Please design the crosspiece that carries the suspension arms of our delivery robot. Two of them form a pair at each axle, with the left and right arms between them.

Datum: the robot's centre line, and the underside of the two steel frame rails. The rails are 25 wide, centred 110 either side, and your piece joins both from below. Headed 10 mm h8 pins pass through both pieces of a pair, at 18 and 45 mm each side of the centre line and 12.5 below the rails. The faces of a pair stand 58.5 apart, and the pins offer 109 between head and clip.

On a hard bump each pin at 18 presses down on each piece with 400 N. Full traction adds about 510 N along the piece. The hull round it is closed, but damp will condense there. We need 80 a year.

The pins lie 12.5 under the rails, so a 25 mm square tube puts them at mid-height, where a hole costs least bending strength. Two such tubes and the 58.5 gap make 108.5, which fits the pins' 109.

I take 25 x 25 x 1.5 tube in S235, which welds readily to steel rails. With 400 N at each inner pin, 92 mm from its rail, the moment is 37 N m and the stress about 40 MPa. Bearing is light too: 650 N combined on two walls of 10 x 1.5 mm gives 22 MPa.

Sawn to 245 mm, the tube ends flush with the rails' outer faces and gets its full width of weld under each. Four holes of 10.1 go through both walls. They are drilled in line through each pair after welding, because weld shrinkage would pull holes drilled earlier out of line and bind the pins. Coating follows the drilling, with the holes plugged: the pins have little more than 0.1 of play in them, and a usual coat of 0.06 on the wall would take 0.12. The bare bores are greased when the pins go in.

CAD program (OpenSCAD, mm):

```openscad
// Pivot tube. The origin is the tube's middle, on the robot's centre line and 12.5 below the underside of the rails; x runs along the tube, z is up.

$fn = 96;
eps = 0.01;

SIDES = [1, -1];  // left, right
TUBE = 25;
TUBE_WALL = 1.5;
TUBE_R = 3;
RAIL_X = 110;
PIVOT_X = 18;
DROOP_X = 45;
PIVOT_HOLE = 10.1;
CROSS_LENGTH = 2 * RAIL_X + TUBE;

module rounded_square(size, r) {
    offset(r) square(size - 2 * r, center = true);
}

difference() {
    rotate([90, 0, 90])
        linear_extrude(CROSS_LENGTH, center = true)
            difference() {
                rounded_square(TUBE, TUBE_R);
                rounded_square(TUBE - 2 * TUBE_WALL, TUBE_R - TUBE_WALL);
            }
    for (s = SIDES, x = [PIVOT_X, DROOP_X])
        translate([s * x, 0, 0])
            rotate([90, 0, 0])
                cylinder(d = PIVOT_HOLE, h = TUBE + 2 * eps, center = true);
}
```
